Upper cover of a robotic mower, in sun and rain all year; 30,000 a year. It must keep its colour, and the maker can't paint.

Datum: floor under the front axle's middle; x left, y rearward, z up (mm).

- Seats with holes for 4.2 mm screws from below: (±171, -96, 162.5), (±203, -119, 151.5), (±205, 175, 166), (±205, 300, 166).
- Passing through the roof: a dome, Ø148 at (0, 120); a console, y 204 to 376, 132 wide in front and 108 behind; a camera pod, y -110 to -6, up to 124 wide.
- Wheels: Ø216, centres at z 108, x ±195 to ±247, rising and falling 15.
- A moving bumper fills the nose up to z 113.
- From y 121 rearward a skirt's shelf lies under the lower edge, at z 102.5.
- Dock prongs enter from the front at x ±90, up to z 133.
- A handle cup, 92 × 36, goes into the tail at z 194. The 14.5 kg mower may be carried by it: 142 N.
- Largest moulding: 750 × 550.

Sunlight and the missing paint shop settle the material: ASA, coloured through and injection moulded. The wall is 2.8 mm, and the outer sides lean 1.5°, or 1.4° at the foot of the flanks behind the wheels, so that the large moulding leaves its tool. The handle's opening in the tail is closed all round and lies across the draw, so the tool needs a slide there.

Eight bosses hang from the roof down to the seats and take the screws from below, so none show. The carrying load runs from the tail opening through the walls into them.

The wheel mouths have a radius of 124.5 mm. Seen from the side, a tyre of 108 mm that rises 15 mm and tilts still stays about 1 mm inside them, and the arch behind is roomier. The front edge stops at z 116, 3 mm over the bumper, and two slots let the prongs in.

Dome and console leave only a strip of about 8 mm between them on the centre line. The plastic is best fed there, so that no weld line falls in this narrow strip. A band 230 × 44 mm, 1.3 mm thicker on the inside, carries it out toward the shoulders.

The part in CadQuery (millimetres):

```python
"""Shell."""

import math
import cadquery as cq


def both(half):
    """A whole outline from its +x half. Corners are (x, y) or (x, y, radius), counter-clockwise."""
    return [*half, *[(-c[0], *c[1:]) for c in reversed(half) if c[0]]]


def oblong(width, depth, radius=0, at=(0, 0)):
    return [(at[0] + i * width / 2, at[1] + j * depth / 2, radius) for i, j in ((1, -1), (1, 1), (-1, 1), (-1, -1))]


def pairs(*spots):
    """Each spot on the left, and its twin on the right."""
    return [(side * x, *rest) for x, *rest in spots for side in (1, -1)]


def polar(radius, angle, at=(0, 0)):
    return at[0] + radius * math.cos(math.radians(angle)), at[1] + radius * math.sin(math.radians(angle))


def turned_to(spots, angle, at):
    """Spots or corners of a piece's own plan, turned by angle and moved to at."""
    return [(*polar(math.hypot(x, y), math.degrees(math.atan2(y, x)) + angle, at), *rest) for x, y, *rest in spots]


def bow(front, radius, half_width, corner):
    """Two corners that give a front edge of that radius, out to half_width."""
    slant = math.asin((half_width - 14) / radius)
    apex = front + radius - radius / math.cos(slant)
    return [(0, apex, radius), (half_width, apex + half_width * math.tan(slant), corner)]


WALL = 2.5
DRAFT = 1.0
RIB_DRAFT = 0.6
PILOT = {2.9: 2.3, 3.5: 2.8, 4.2: 3.3}  # cored holes for thread-forming screws
BOSS = {2.9: 6.4, 3.5: 7.6, 4.2: 9.0}
WHEEL_R = 108
AXLE_Z = WHEEL_R
FLOOR_Z = 149
FLOOR_TOP = FLOOR_Z + WALL
RIM_Z = 160
SHELL_FRONT_SCREWS, SHELL_CORNER_SCREWS = pairs((171, -96)), pairs((203, -119))
LID_Z = 222
POD_Y = -58
POD = both([(58, -52, 10), (62, 52, 12)])
DOME_Y = 120
DOME_R = 74
HEIGHT = 267
CONSOLE_Y = 290
CONSOLE = both([(66, -86, 10), (54, 86, 16)])
SHELL_Z, NOSE_Z, SHELL_WALL = 103, 116, 2.8
SHELL_PLAN = both([*bow(-218, 400, 236, 8), (247, -118, 20), (247, 495, 212)])
ROOF = [(-235, 134, 6, 130, 116), (-190, 167, 11, 140, 136), (-140, 191, 13, 150, 150), (-80, 213, 12, 156, 154), (-10, 233, 10, 160, 157), (60, 244, 10, 163, 160),
        (130, 248, 10, 165, 162), (210, 249, 10, 163, 162), (290, 248, 10, 155, 158), (360, 245, 9, 140, 150), (430, 241, 8, 118, 136), (505, 233, 6, 88, 116)]
ARCH_R, ARCH_MOUTH = 135, 124.5
ARCH = [(104, 0), (104, 88), (176, ARCH_R, 24), (253.5, ARCH_R, 9), (254.5, 0)]
HALF_WIDTH = 256.5
PODS = [(SHELL_Z, HALF_WIDTH, 345), (124, 256, 343), (141, 252, 326), (145, 251.8, 324), (147, 249, 322), (156, 248.7, 321), (177, 236, 311), (181, 200, 285)]
TAIL_BAND, TAIL_BAND_PROUD = [(305, 149), (505, 120)], 1.5  # the pods' lower step runs on round the tail, falling: y and height
SHELL_GATE, FLOW_LEADER, FLOW_LEADER_T = (0, 199), (230, 44, 20), 1.3  # the roof is thicker inside from the gate out toward the shoulders
SHELL_SIDE_SCREWS, SHELL_SEAT_Z = pairs((205, 175), (205, 300)), 166
GRIP = (92, 36)
GRIP_Z = 194
CONTACT_X = 90
CONTACT_Z = 134


def edges_of(corners, inset=0.0, z=0.0):
    """Lines and corner arcs of an outline at height z, moved in by inset."""
    spots = [cq.Vector(c[0], c[1], z) for c in corners]
    hand = math.copysign(1, sum(a.cross(b).z for a, b in zip(spots, spots[1:] + spots[:1])))
    bends = []
    for k, spot in enumerate(spots):
        come, go = (spot - spots[k - 1]).normalized(), (spots[(k + 1) % len(spots)] - spot).normalized()
        turn = math.atan2(come.cross(go).z, come.dot(go))
        left = cq.Vector(-come.y - go.y, come.x + go.x, 0).normalized()
        spot = spot + left * (hand * inset / math.cos(turn / 2))
        radius = max(corners[k][2] - inset * math.copysign(1, turn * hand), 0.3) if corners[k][2:] and corners[k][2] else 0
        lead = radius * abs(math.tan(turn / 2))
        bends.append((spot - come * lead, spot + left * math.copysign(radius / math.cos(turn / 2) - radius, turn), spot + go * lead))
    edges = []
    for (start, middle, end), following in zip(bends, bends[1:] + bends[:1]):
        if (end - start).Length > 1e-6:
            edges.append(cq.Edge.makeThreePointArc(start, middle, end))
        edges.append(cq.Edge.makeLine(end, following[0]))
    return edges


def sketch(corners, z=0.0, inset=0.0, plane="XY"):
    """An outline as a face, z along the plane's normal."""
    face = cq.Face.makeFromWires(cq.Wire.assembleEdges(edges_of(corners, inset, z)))
    return face.moved(cq.Location(cq.Plane.named(plane)))


def flank(low, high):
    """The plane, cone or ruled face between two matching edges."""
    start, along = low.positionAt(0), low.tangentAt(0)
    if low.geomType() == "LINE" and along.cross(high.tangentAt(0)).Length < 1e-7:
        return cq.Face.makeFromWires(cq.Wire.makePolygon([start, low.positionAt(1), high.positionAt(1), high.positionAt(0)], close=True))
    if low.geomType() == "CIRCLE" and math.dist(low.arcCenter().toTuple()[:2], high.arcCenter().toTuple()[:2]) < 1e-5:
        center, above = low.arcCenter(), high.positionAt(0)
        section = cq.Wire.makePolygon([start, above, cq.Vector(center.x, center.y, above.z), center], close=True)
        axis = (start - center).cross(along).normalized()
        sector = cq.Solid.revolve(section, [], math.degrees(low.Length() / low.radius()), center, center + axis)
        return next(f for f in sector.Faces() if f.geomType() != "PLANE")
    return cq.Face.makeRuledSurface(low, high)


def stack(*levels):
    """A ruled loft through levels of (corners, z, inset)."""
    rims = [edges_of(corners, inset, z) for corners, z, inset in levels]
    faces = [flank(a, b) for low, high in zip(rims, rims[1:]) for a, b in zip(low, high)]
    ends = [cq.Face.makeFromWires(cq.Wire.assembleEdges(rim)) for rim in (rims[0], rims[-1])]
    return cq.Solid.makeSolid(cq.Shell.makeShell([ends[0], *faces, ends[1]])).fix()


def lean(height, draft=DRAFT):
    return abs(height) * math.tan(math.radians(draft))


def pad(corners, z0, z1, inset=0.0, draft=DRAFT):
    """A drafted extrusion that narrows from z0 to z1."""
    return stack((corners, z0, inset), (corners, z1, inset + lean(z1 - z0, draft)))


def boss(at, d, z0, z1, draft=DRAFT):
    """A round boss or pocket that narrows from z0 to z1."""
    return cq.Solid.makeCone(d / 2, d / 2 - lean(z1 - z0, draft), abs(z1 - z0), cq.Vector(at[0], at[1], z0), cq.Vector(0, 0, math.copysign(1, z1 - z0)))


def pilot(at, screw, mouth, floor):
    """A deep cored hole for a thread-forming screw; it tapers away from its mouth."""
    return boss(at, PILOT[screw] + 0.15, mouth, floor, RIB_DRAFT)


def cross_rod(d, start, end):
    return cq.Solid.makeCylinder(d / 2, math.dist(start, end), cq.Vector(*start), cq.Vector(*end) - cq.Vector(*start))


def brick(xs, ys, zs):
    return cq.Solid.makeBox(*(abs(b - a) for a, b in (xs, ys, zs)), cq.Vector(min(xs), min(ys), min(zs)))


def twins(solids):
    """Solids of the left side, with their mirror images."""
    return [*solids, *[s.mirror("YZ") for s in solids]]


def group(solids):
    """Several solids on one workplane."""
    return cq.Workplane().newObject(solids)


def roof(inset):
    """All that lies under the roof and its sloping shoulders."""
    wires = []
    for k, (y, top, crown, shoulder, slope) in enumerate(ROOF):
        before, after = ROOF[max(k - 1, 0)], ROOF[min(k + 1, len(ROOF) - 1)]
        fall = (top - crown - slope) / (250 - shoulder)
        apex = (0, top + 0.62 * crown, 0.225 * shoulder**2 / crown * 2)
        corners = both([(270, 60), (270, slope - 20 * fall), (shoulder, top - crown, 22), apex])
        wire = cq.Wire.assembleEdges(edges_of(corners, inset * math.hypot(1, (after[1] - before[1]) / (after[0] - before[0])), -y))
        wires.append(wire.moved(cq.Location(cq.Plane.named("XZ"))))
    return cq.Solid.makeLoft(wires)


def shell_body(inset):
    """The shell's outer body, or with an inset the room inside it."""
    foot = SHELL_Z - bool(inset)
    body = cq.Workplane(obj=pad(SHELL_PLAN, foot, HEIGHT, inset, 1.5)).intersect(roof(inset))
    body = body.faces("not %BSPLINE").edges().filter(lambda e: e.BoundingBox().zmin > SHELL_Z + 5).fillet(7 - inset)

    profile = sketch([(x, r or -inset, *rest) for x, r, *rest in ARCH], 0, inset)
    arch = cq.Solid.revolve(profile, 360, cq.Vector(0, 0, 0), cq.Vector(1, 0, 0)).moved(cq.Location(cq.Vector(0, 0, AXLE_Z)))
    body = body.union(group(twins([arch.intersect(brick((0, 300), (-200, 200), (foot, HEIGHT)))])))

    flanks = sketch([(150, PODS[0][0] - 9), (PODS[0][1], PODS[0][0] - 9), *[(x, z) for z, x, _ in PODS], (150, PODS[-1][0] + 3)], 0, inset).Vertices()
    levels = [min(flanks, key=lambda v: math.dist((v.X, v.Y), (x, z))) for z, x, _ in PODS]
    body = body.union(stack(*[(both([(v.X, 60), (v.X, y - inset / 2, 30), (v.X - 90, y + 90 - inset / 2)]), v.Y if k else foot, 0)
                              for k, (v, (_, _, y)) in enumerate(zip(levels, PODS))]))

    band = [*[(y + inset, z - inset) for y, z in TAIL_BAND], *[(y + inset, 60) for y, _ in TAIL_BAND[::-1]]]
    below = cq.Solid.extrudeLinear(sketch(band, -300, 0, "YZ"), cq.Vector(600, 0, 0))
    return body.union(pad(SHELL_PLAN, foot, TAIL_BAND[0][1] + 1, inset - TAIL_BAND_PROUD, 1.5).intersect(below))


def shell_windows():
    """Openings for the dome, the console and the camera pod."""
    return [boss((0, DOME_Y), 2 * (DOME_R + 1.2), HEIGHT, LID_Z),
            pad(turned_to(CONSOLE, 0, (0, CONSOLE_Y)), HEIGHT, LID_Z, -1.3),
            pad(turned_to(POD, 0, (0, POD_Y)), HEIGHT, 185, -2.6)]


def shell_underside():
    """What is open under the shell: wheel mouths, the step over the bumper and the slots for the dock's prongs."""
    mouth = [(ARCH_MOUTH + 1, 60), (ARCH_MOUTH, AXLE_Z + 4), (-ARCH_MOUTH, AXLE_Z + 4), (-ARCH_MOUTH - 1, 60)]
    openings = [cross_rod(2 * ARCH_MOUTH, (238, 0, AXLE_Z), (330, 0, AXLE_Z)),
                cq.Solid.extrudeLinear(sketch(mouth, 238, 0, "YZ"), cq.Vector(92, 0, 0)),
                pad(oblong(30, 100, 0, (CONTACT_X, -245)), 60, CONTACT_Z + 5, draft=2)]
    return brick((-330, 330), (-300, 0), (60, NOSE_Z)).fuse(*twins(openings))


def grip_window():
    plane = cq.Plane(origin=(0, 0, GRIP_Z), xDir=(1, 0, 0), normal=(0, 1, 0))
    return pad(oblong(*GRIP, 10), 540, 480, -lean(46)).moved(cq.Location(plane))


def ceiling(room, at):
    """The height of the room's top over a spot."""
    line = cq.Edge.makeLine(cq.Vector(*at, 0), cq.Vector(*at, 2 * HEIGHT))
    return max(v.Z for v in line.intersect(room.val()).Vertices())


seats = [*[(s, RIM_Z + WALL) for s in SHELL_FRONT_SCREWS], *[(s, FLOOR_TOP) for s in SHELL_CORNER_SCREWS], *[(s, SHELL_SEAT_Z) for s in SHELL_SIDE_SCREWS]]
room = shell_body(SHELL_WALL)
ceilings = [ceiling(room, s) for s, _ in seats]
leader = pad(oblong(*FLOW_LEADER, SHELL_GATE), HEIGHT, LID_Z, draft=3).cut(roof(SHELL_WALL).moved(cq.Location(cq.Vector(0, 0, -FLOW_LEADER_T))))
room = room.cut(group([leader, *[boss(s, BOSS[4.2], top + 12, z, RIB_DRAFT) for (s, z), top in zip(seats, ceilings)]]))

result = (
    shell_body(0)
    .cut(room)
    .cut(group([*shell_windows(), grip_window(), *[pilot(s, 4.2, z - 1, top - 0.5) for (s, z), top in zip(seats, ceilings)]]))
    .cut(shell_underside())
)
```
